A robot's face has two round ultrasonic transducers for eyes, and each should glow. Design what spreads the light round one of them.

The datum is the front of the circuit board, on the transducer's axis. The transducer is a can 16 mm across whose bottom stands 2 mm off the board, on two 0.8 mm legs 10 mm apart. Three small lamps sit on the board beneath it, within a 14 mm circle and lower than 2 mm. You have a circle of 22 mm on the board, and should stay below 5 mm so that the can's mouth is free.

There is no room for a fastener. The transducer is soldered in after your piece is laid in place. No load except fingers. Quantity: 10,000 a year.

The lamps are hidden under the can, so their light has to leave sideways through the 2 mm gap. A clear ring round that gap carries it out. It is moulded in polycarbonate, which is clear and does not crack under fingers.

The ring is 19 mm across and 2.6 mm high. Its 14.6 mm bore clears the lamps and the legs. From 2 mm up the bore widens to 16.1 mm, which makes a ledge 0.75 mm wide. The can stands on that ledge with 0.05 mm play all round, so the ring also sets the can's height while it is soldered. Afterwards the can shuts the ring in against the board, and no fastener or glue is needed.

The outer top edge is rounded by 0.7 mm, so light leaves forward as well as sideways and no sharp rim is left. The mould parts at the foot. The walls are so low that they release straight, and the gate sits on the rim.

The part in build123d (millimetres):

```python
"""Eye ring. A clear ring, shut in between board and transducer, that spreads the light of the lamps inside it."""

from math import radians, tan
from build123d import *

UP = (Align.CENTER, Align.CENTER, Align.MIN)
EYE_D = 16
EYE_RING_D = 19
EYE_RING_H = 2.6
EYE_SEAT = 2
EYE_RING_BORE = 14.6
EYE_PLAY = 0.1


def post(x, y, d, z0, z1, draft=0):
    """A round post, d across at z0, that narrows toward z1 by its draft."""
    narrow = d - 2 * abs(z1 - z0) * tan(radians(draft))
    with BuildPart() as body:
        with Locations((x, y, min(z0, z1))):
            Cone(*(d / 2, narrow / 2)[:: 1 if z1 > z0 else -1], abs(z1 - z0), align=UP) if draft else Cylinder(d / 2, abs(z1 - z0), align=UP)
    return body.part


with BuildPart() as ring:
    Cylinder(EYE_RING_D / 2, EYE_RING_H, align=UP)
    fillet(ring.edges().group_by(Axis.Z)[-1], 0.7)
    Hole(EYE_RING_BORE / 2)
    add(post(0, 0, EYE_D + EYE_PLAY, EYE_SEAT, EYE_RING_H), mode=Mode.SUBTRACT)

result = ring.part
```
